One strand of a belt inside a moving hollow slide must be held still by the fixed plate in front of it. Datum: the plate's rear face (y = 0), the slide's centre line (x = 0) and the plate's pivot height (z = 0).

- Slide: outer side at x = 40, front at y = 24. Its side wall is slotted from y = 31 to 55 over the travel.
- Belt: 9 mm wide, back 1.2 mm, centred at y = 43, toothed face at x = 35.7, teeth towards x = 0. Both its ends meet at z = 95.5, twelve 3 mm teeth each.
- Toothed jaw: 72 x 22 mm, with eight M3 threads at 18 x 16 mm pitch, screwed from outside.
- M5 screws come through the plate at x = 30, z = 117 and 140.
- Just past the end of travel a solid polyurethane buffer (18 mm across and 18 mm long, out to x = 24) comes down to z = 140, onto a lug of the plate that also reaches x = 24, and is squeezed by up to 8 mm. A clamp (from x = 36) comes down with it to z = 136.
- The slide's drive belt runs outside the part above z = 98, from y = 11.5 to 26.5, with its teeth at x = 46.3.

Belt pull is 310 N. We need 300 a year.

The part has to reach round the slide's wall and in through its slot, so it is a stepped hook, milled from 6061 bar.

A foot 17 mm deep stands on the plate. From it a 4 mm blade passes the slide's side with 1 mm of air, and a 22 mm wide clamp land turns in through the 24 mm slot, 1 mm clear at each edge. The blade is thin but 72 mm tall in the direction of the pull: 310 x 26 / (4 x 72² / 6) gives only about 2 MPa. The belt also pulls 7 mm beside the blade's middle and twists it, a shear of 3 x 310 x 7 / (72 x 4²) or about 6 MPa: still little for 6061.

That 72 mm is also what 24 teeth need. A groove 1.1 mm deep takes the belt's 1.2 mm back, so the jaw pinches it.

The foot ends at z = 131.5, 4.5 mm below the clamp and 8.5 mm below the buffer, and its upper M5 screw sits at x = 40, z = 124. A screw at x = 30, z = 140 lies where buffer and clamp come down. It would need a 10 mm finger there, from x = 25 to 35, with 1 mm to spare on either side while the buffer is unsqueezed. Squeezed from 18 to 10 mm, the buffer swells to about 18 x √(18 / 10) = 24 mm and reaches x = 27, which is 2 mm into such a finger. So the plate's designer is asked to move the upper hole from x = 30, z = 140 to x = 40, z = 124. The part must not be made before that is agreed: on the plate as it stands, only the lower screw finds a thread.

The two screws sit close to the foot's upper end, about which an upward pull tips it. The lower one then takes the most, 310 x 43 x 14.5 / (14.5² + 7.5²) or about 730 N: little beside an M5 screw's preload of some 6 kN.

The model, in build123d:

```python
"""Belt anchor."""

from functools import cache
from build123d import *

UP = (0, 0, 1)
LEFT = (-1, 0, 0)
FRONT = (0, -1, 0)
HANGING = (Align.CENTER, Align.CENTER, Align.MAX)
PITCH = {3: 0.5, 4: 0.7, 5: 0.8, 6: 1, 8: 1.25, 10: 1.5, 12: 1.75}
CORE = {3: 2.5, 4: 3.3, 5: 4.2, 6: 5, 8: 6.8, 10: 8.5}
CLEAR = {3: 3.4, 4: 4.5, 5: 5.5, 6: 6.6, 8: 9, 10: 11, 12: 13.5}
SINK = {4: 8, 5: 9.5, 6: 11, 8: 14.5}
BLOCK_H = 24
BELT_3M = (3, 9, 1.2, 1.1, 1.7, 0.8)
SMALL_D = 16.4
SMALL_JAW_W = 22
SMALL_JAW_SCREWS = 16
SMALL_JAW_PITCH = 18
DRIVER_JAW_L = 36
ANCHOR_JAW_L = 72
ANCHOR_SCREWS = ((30, 117), (40, 124))  # x and z
MIDDLE_W = 80
DOUBLING_X = 27.5
DOUBLING_Y = 19
ANCHOR_Z = 95.5
ANCHOR_FOOT = 25
ANCHOR_FOOT_H = 17


def facing(out, *points):
    return [Plane(p, z_dir=out).location for p in points]


def pair(span, middle=0):
    return middle - span / 2, middle + span / 2


def on(base, places, lift=0):
    return [base * place * Pos(0, 0, lift) for place in places]


ANCHOR_HOLES = facing(FRONT, *[(x, 0, z) for x, z in ANCHOR_SCREWS])
DRIVER_JAW_HOLES, ANCHOR_JAW_HOLES = [facing(UP, *[(x, y, 0) for x in range((SMALL_JAW_PITCH - length) // 2, length // 2, SMALL_JAW_PITCH) for y in pair(SMALL_JAW_SCREWS)]) for length in (DRIVER_JAW_L, ANCHOR_JAW_L)]
JAW_ON_ANCHOR = Plane((DOUBLING_X + SMALL_D / 2, BLOCK_H + DOUBLING_Y, ANCHOR_Z), UP, LEFT).location
ANCHOR_OUT = MIDDLE_W / 2 + 5
ANCHOR_CLAMP_HOLES = on(JAW_ON_ANCHOR * Rot(180, 0, 0), ANCHOR_JAW_HOLES, ANCHOR_OUT - JAW_ON_ANCHOR.position.X)


def slab(x, y, z, mode=Mode.ADD):
    with Locations((sum(x) / 2, sum(y) / 2, sum(z) / 2)):
        Box(abs(x[1] - x[0]), abs(y[1] - y[0]), abs(z[1] - z[0]), mode=mode)


def plain(d, places, depth):
    with Locations(*places):
        Cylinder(d / 2, depth, align=HANGING, mode=Mode.SUBTRACT)


def cleared(m, places, depth, sunk=0):
    plain(CLEAR[m], places, depth)
    if sunk:
        plain(SINK[m], places, sunk)


def tapped(m, places, depth):
    """A blind thread, drilled three pitches deeper."""
    plain(m, places, depth)
    plain(CORE[m], places, depth + 3 * PITCH[m])


@cache
def make_belt_anchor():
    """Reaches from the plate round the slide and in through its side slot. The toothed jaw is screwed on from outside."""
    (land, belt, _), blade = JAW_ON_ANCHOR.position, MIDDLE_W / 2 + 1
    (near, far), (low, high) = pair(SMALL_JAW_W, belt), pair(ANCHOR_JAW_L, ANCHOR_Z)
    with BuildPart() as part:
        slab((ANCHOR_FOOT, ANCHOR_OUT), (0, far), (low, high))  # ends below the buffer and the clamp that come down at the end of travel
        slab((0, blade), (ANCHOR_FOOT_H, near), (low, high), Mode.SUBTRACT)
        slab((0, land), (near, far), (low, high), Mode.SUBTRACT)
        slab((0, land + BELT_3M[2] - 0.1), pair(BELT_3M[1] + 0.4, belt), (low, high), Mode.SUBTRACT)
        cleared(3, ANCHOR_CLAMP_HOLES, ANCHOR_OUT - land)
        tapped(5, ANCHOR_HOLES, 11)
    return part.part


result = make_belt_anchor()
```
